The robot's cables end in a box behind its base. This piece is the box's roof, rear and floor; two flat side plates are welded to it. Datum: swivel axis and floor.

- The side plates straddle milled faces 212 mm apart.
- The base's cable duct ends 160 mm behind the axis. Its opening runs from 30 to 150 mm high, its flat top is at 178.5 and carries a foam strip 5 mm thick, to be squeezed by about 30%.
- The base's round drum has a radius of 151 mm at roof height. A stop boss of 52 mm diameter, 185 mm behind the axis, rises through the roof. It stands on a shelf that reaches 38 mm round its centre, level with the duct's top; the foam, 10 mm wide, goes on along the shelf's edge.
- Three round connectors need holes of 29, 25 and 22 mm, each with four M3 screws on squares of 31, 27 and 25 mm. Plugs are screwed on by hand from behind and above.
- One M6 earth stud.

Dry shop, dust. 300 a year.

Roof, rear and floor follow from one strip of 2 mm DC01, laser cut and bent three times. At 300 a year that needs no tool. Coating waits until the sides are welded on.

The strip is 212.2 mm wide, so the sides slip over the milled faces with 0.1 mm each. The roof's underside lies at 182 mm, which squeezes the foam from 5 to 3.5 mm. Its front edge is cut to a radius of 153 mm round the drum, and a slot of 28 mm radius clears the boss by 2 mm.

The connectors sit side by side, 78 mm apart, on a rear face that leans so that they point 32° upward. A hand can reach the plugs there. Two millimetres is too thin for an M3 thread, so the twelve screw holes take clinch nuts. The earth stud is pressed into the floor.

The part in FreeCAD (millimetres):

```python
"""Box wrap."""

import math
import FreeCAD as App
import Part
from FreeCAD import Vector

STRADDLE = 0.1  # a side, where sheet straddles two milled faces
CLINCH = {3: (4.2, 6.3, 1.5), 4: (5.4, 7.9, 2), 5: (6.4, 8.7, 2)}  # self-clinching nuts: hole, body, height


def grid(a, b):
    return [(i * a / 2, j * b / 2) for i, j in ((1, 1), (-1, 1), (-1, -1), (1, -1))]


def outline(points):
    """A polygon in the XZ plane; a third number rounds its corner."""
    spots = [Vector(p[0], 0, p[1]) for p in points]
    corners = []
    for i, p in enumerate(points):
        at = spots[i]
        if len(p) > 2:
            back = (spots[i - 1] - at).normalize()
            on = (spots[(i + 1) % len(spots)] - at).normalize()
            half = math.acos(back.dot(on)) / 2
            reach = p[2] / math.tan(half)
            middle = at + (back + on).normalize() * (p[2] / math.sin(half) - p[2])
            corners.append((at + back * reach, middle, at + on * reach))
        else:
            corners.append((at,))
    edges = []
    for before, corner in zip(corners[-1:] + corners[:-1], corners):
        edges.append(Part.LineSegment(before[-1], corner[0]).toShape())
        if len(corner) > 1:
            edges.append(Part.Arc(*corner).toShape())
    return Part.Face(Part.Wire(edges))


def strip(points, t):
    """The section of a sheet bent at a radius of one thickness; its outside runs anticlockwise through the points."""
    normals = [Vector(a[1] - b[1], 0, b[0] - a[0]).normalize() for a, b in zip(points, points[1:])]
    inner = [Vector(p[0], 0, p[1]) + (m + n) * (t / (1 + m.dot(n))) for p, m, n in zip(points, normals[:1] + normals, normals + normals[-1:])]
    inner = [(v.x, v.z) for v in inner[::-1]]
    return [points[0], *[(*p, 2 * t) for p in points[1:-1]], points[-1], inner[0], *[(*p, t) for p in inner[1:-1]], inner[-1]]


def hole(d, at, out, t):
    """A cutter through a sheet as thick as t, from a point on its face; out points out of the metal."""
    return Part.makeCylinder(d / 2, t + 2, at + out, out * -1)


DRUM_R = 154
DRUM_TOP = 186
DUCT_X = -160
DUCT_W = 106
DUCT_TOP = 178.5
J1_STOP_R, SHELF_R = 185, 38  # the shelf carries the swivel stop and the box's gasket


def round_the_stop(r, z, front):
    """A tongue from the drum, centred on the swivel stop."""
    a, b = Vector(front, r, z), Vector(-J1_STOP_R, r, z)
    c, d = Vector(-J1_STOP_R, -r, z), Vector(front, -r, z)
    return Part.Face(Part.Wire([
        Part.LineSegment(a, b).toShape(),
        Part.Arc(b, Vector(-J1_STOP_R - r, 0, z), c).toShape(),
        Part.LineSegment(c, d).toShape(),
        Part.LineSegment(d, a).toShape(),
    ]))


BOX_T, BOX_W, BOX_FRONT = 2, DUCT_W + STRADDLE, -118
BOX_SIDE = [(BOX_FRONT, 184), (-234, 184), (-307, 68), (-254, 27), (DUCT_X - 1, 27)]
GASKET = (10, 5)  # the roof laps over duct and shelf, and squeezes it by 30%
BOX_EARTH = Vector(-215, 50, BOX_SIDE[-1][1] + BOX_T)  # for a clinch stud, masked round it
SLOPE = Vector(BOX_SIDE[2][0] - BOX_SIDE[1][0], 0, BOX_SIDE[2][1] - BOX_SIDE[1][1]).normalize()
SLOPE_OUT = Vector(SLOPE.z, 0, -SLOPE.x)
CONNECTOR_DOWN, CONNECTOR_STEP = 42, 78
SHELLS = {"Power": (29, 39, 31, 56), "Encoder": (25, 35, 27, 42), "Application": (22, 32, 25, 38)}
CONNECTORS = [Vector(BOX_SIDE[1][0], k * CONNECTOR_STEP, BOX_SIDE[1][1]) + SLOPE * CONNECTOR_DOWN for k in (1, 0, -1)]

wrap = outline(strip(BOX_SIDE, BOX_T)).extrude(Vector(0, 2 * BOX_W, 0))
wrap.translate(Vector(0, -BOX_W, 0))
wrap = wrap.cut(round_the_stop(SHELF_R - GASKET[0], DUCT_TOP, BOX_FRONT).extrude(Vector(0, 0, 10)))
wrap = wrap.cut(Part.makeCylinder(DRUM_R - 1, DRUM_TOP - DUCT_TOP, Vector(0, 0, DUCT_TOP)))

holes = [hole(6, BOX_EARTH, Vector(0, 0, 1), BOX_T)]
for at, shell in zip(CONNECTORS, SHELLS.values()):
    holes.append(hole(shell[0], at, SLOPE_OUT, BOX_T))
    for x, y in grid(shell[2], shell[2]):
        holes.append(hole(CLINCH[3][0], at + Vector(0, x, 0) + SLOPE * y, SLOPE_OUT, BOX_T))
wrap = wrap.cut(holes)

result = wrap.removeSplitter()
Part.show(result)
```
